Each leg of a gantry robot has two upright steel posts, side by side along the direction of travel. They need a level member between them, welded at both ends.

The posts' inner faces are 970 mm apart, 485 mm each side of the leg's middle. Each post is 110 mm deep across the travel direction and 60 mm wide along it. A lift's rail is held at the member's middle: on the short leg by welded brackets, which want a flat face level with the posts' faces toward the panels, and on the tall leg by a post welded between its two members.

Allow 6.5 kN at mid-length, downward: the lift drive's peak pull on its rope, 6 kN, plus the rail and winch. The member also keeps the posts parallel when the machine brakes. It stands outdoors under paint. The tall leg takes two and the short leg one, so we need 120 a year.

A closed tube resists both the bending and the twist from brackets on its face, and needs only two saw cuts. I choose S235 box tube of 110 × 60 × 4 mm, 970 mm long with square ends.

It lies flat, with the 110 mm side across the travel direction. Its faces are then level with the posts, which gives the brackets their flat seat and lets the welds run round the full section.

In that position it is 60 mm high, its weaker way. Taking the ends as free to turn, 6.5 kN at the middle gives 6,500 × 970 / 4 = 1,576,000 N mm. With a section modulus of 25,400 mm³ that is 62 MPa, far below the yield of S235. The stiffness is what counts here.

The model, in build123d:

```python
"""Leg tie. The origin is the middle of one end, 485 from the leg's middle; x runs along the tube, y across the travel direction, z up."""

import math
from collections import namedtuple
from build123d import *

def sin(a):
    return math.sin(math.radians(a))


def cos(a):
    return math.cos(math.radians(a))


def heading(dx, dy):
    return math.degrees(math.atan2(dy, dx))


Member = namedtuple("Member", "section length start end place")


def member(section, a, b, cut_a=None, cut_b=None):
    """A tube whose axis runs from a to b in a plane. Its ends are sawn along lines at the angles cut_a and cut_b, or square."""
    angle = heading(b[0] - a[0], b[1] - a[1])
    start, end = [0 if cut is None else (angle - cut) % 180 - 90 for cut in (cut_a, cut_b)]
    return Member(section, math.dist(a, b), start, end, Location((*a, 0), (0, 0, angle)))


def length_of(section, length):
    return member(section, (0, 0), (length, 0))


POST = (110, 60, 4, 6)
CHORD = (100, 60, 4, 6)
STRUT = (60, 60, 3, 5)
SIDE_Y = 515  # from the leg's middle to the middle of each post
INSIDE_Y = SIDE_Y - POST[1] / 2
LEG_TIE, TOP_TIE, CROSS_TUBE = [length_of(section, 2 * INSIDE_Y) for section in (POST, CHORD, STRUT)]
m = LEG_TIE

depth, width, wall, radius = m.section
with BuildPart() as tube:
    with BuildSketch(Plane.YZ.offset(-depth)):
        RectangleRounded(depth, width, radius)
        if radius > wall:
            RectangleRounded(depth - 2 * wall, width - 2 * wall, radius - wall, mode=Mode.SUBTRACT)
        else:
            Rectangle(depth - 2 * wall, width - 2 * wall, mode=Mode.SUBTRACT)
    extrude(amount=m.length + 2 * depth)
    split(bisect_by=Plane((0, 0, 0), z_dir=(cos(m.start), -sin(m.start), 0)), keep=Keep.TOP)
    split(bisect_by=Plane((m.length, 0, 0), z_dir=(cos(m.end), -sin(m.end), 0)), keep=Keep.BOTTOM)

result = tube.part
```
